Two arms lift a robot's tray, and a lever turns them. All three swing 58° together about one 8 mm hinge shaft. This part joins them.

Along the shaft, from the front arm's inner face, mm:
- Front arm −6 to 0; rear arm 54 to 60; spacer 60 to 75; lever 75 to 83.
- Each of these has a 12 bore, three 5.5 holes on a 22 circle, and a 5.02 dowel hole on the same circle, opposite one of them.
- The flanges of the hinge's plain bushes face inward at −15.5 and 92.5, and locate the assembly lengthwise with about 0.4 of play.
- The shaft must turn with the arms, not in them.

Torque from lever to arms is 15 Nm, 30 at peak. The arms must stay parallel, or the tray rocks on its rests. One per robot, 4,000 a year.

The arms and the lever must share one axis, so I give them one piece with one bore, turned from 6061 and reamed right through.

The body is 54 mm long and 31.5 mm across, enough to back the arms round their 22 mm screw circle. From each end a spigot of 11.96 mm goes on: the short one centres the front arm, the long one the rear arm, spacer and lever. Their ends stop 0.2 mm from each bush flange, so the hub itself sets the end play.

Three M5 threads in each face clamp the parts. A dowel at each end sets the angle, pressed into a 4.98 mm seat 12 mm deep, held to a position tolerance of 0.04 mm from the spigots. If a dowel carried all 30 Nm alone, it would see 2,700 N, or 139 MPa in shear. A cross hole in the middle of the body takes an M5 set screw that grips the shaft.

CAD program (FreeCAD, mm):

```python
"""Carrier hub. The carrier's one bore. Its spigots centre arms and lever, and end at the flanges of the hinge bushes."""

from math import cos, radians, sin, tan

import FreeCAD as App
import Part
from FreeCAD import Vector

SLOT_Y = (62, 122)
FRAME_T = 2.5
CHEEK_Y = (23, 138)
ARM_T = 6
HINGE_D = 8
CARRIER_D = 32
CARRIER_PCD = 22
SPIGOT_D, END_PLAY = 12, 0.4  # of the carrier's hub
DOWEL_SEAT_D = 4.98
DOWEL_DEPTH = 12
BUSH_FLANGE = 1
RUN_PLAY = 0.04
CARRIER_Y = (SLOT_Y[0] + ARM_T / 2, SLOT_Y[1] - ARM_T / 2)
CARRIER_L = CARRIER_Y[1] - CARRIER_Y[0]
HUB_Y = (CHEEK_Y[0] + FRAME_T + BUSH_FLANGE + END_PLAY / 2, CHEEK_Y[1] - FRAME_T - BUSH_FLANGE - END_PLAY / 2)


def polar(centre, radius, angle):
    return (centre[0] + radius * cos(radians(angle)), centre[1] + radius * sin(radians(angle)))


def turned(profile):
    """A round body about Z from its corners as radius and height."""
    points = [Vector(r, 0, z) for r, z in profile]
    face = Part.Face(Part.makePolygon(points + points[:1]))
    return face.revolve(Vector(0, 0, 0), Vector(0, 0, 1), 360)


PITCH = {3: 0.5, 4: 0.7, 5: 0.8, 8: 1.25}


def tapped(d, depth):
    """A blind tapped hole, going down from z = 0, drilled three pitches deeper than its thread."""
    core, floor = (d - PITCH[d]) / 2, -depth - 3 * PITCH[d]
    return turned([(0, 0), (d / 2, 0), (d / 2, -depth), (core, -depth), (core, floor), (0, floor - core * tan(radians(31)))])


def stepped(start, steps, first=0.5, last=0.5):
    """The outside of a shaft from its steps (diameter, end), with a chamfer at each end."""
    corners = [(d / 2, z) for (d, end), begin in zip(steps, [start] + [end for _, end in steps]) for z in (begin, end)]
    (r0, z0), (r1, z1) = corners[0], corners[-1]
    return [(r0 - first, z0), (r0, z0 + abs(first)), *corners[1:-1], (r1, z1 - abs(last)), (r1 - last, z1)]


def bored(start, steps, first=0.5, last=0.5):
    return stepped(start, steps, -first, -last)


M5_DEPTH = 12


def dowel_seat(d, depth):
    return turned([(0, 0), (d / 2, 0), (d / 2, -depth), (0, -depth - 0.3 * d)])


CARRIER_HOLES = [polar((0, 0), CARRIER_PCD / 2, a) for a in (30, 150, 270)]
DOWEL_AT = (0, CARRIER_PCD / 2)
HUB_ENDS = [CARRIER_Y[1] - y for y in HUB_Y[::-1]]
CARRIER_HUB = stepped(HUB_ENDS[0], [(SPIGOT_D - RUN_PLAY, 0), (CARRIER_D - 0.5, CARRIER_L), (SPIGOT_D - RUN_PLAY, HUB_ENDS[1])], 0.3, 0.3)
CARRIER_BORE = bored(HUB_ENDS[0], [(HINGE_D, HUB_ENDS[1])], 0.3, 0.3)

hub = turned(CARRIER_HUB + CARRIER_BORE[::-1])

holes = [tapped(5, M5_DEPTH).translated(Vector(x, y, 0)) for x, y in CARRIER_HOLES]
holes.append(dowel_seat(DOWEL_SEAT_D, DOWEL_DEPTH).translated(Vector(*DOWEL_AT, 0)))
for hole in holes:
    hub = hub.cut(hole.translated(Vector(0, 0, CARRIER_L)))
    hub = hub.cut(hole.rotated(Vector(0, 0, 0), Vector(0, 1, 0), 180))

hub = hub.cut(Part.makeCylinder(2.5, CARRIER_D / 2, Vector(-CARRIER_D / 2, 0, CARRIER_L / 2), Vector(1, 0, 0)))

result = hub
Part.show(result)
```
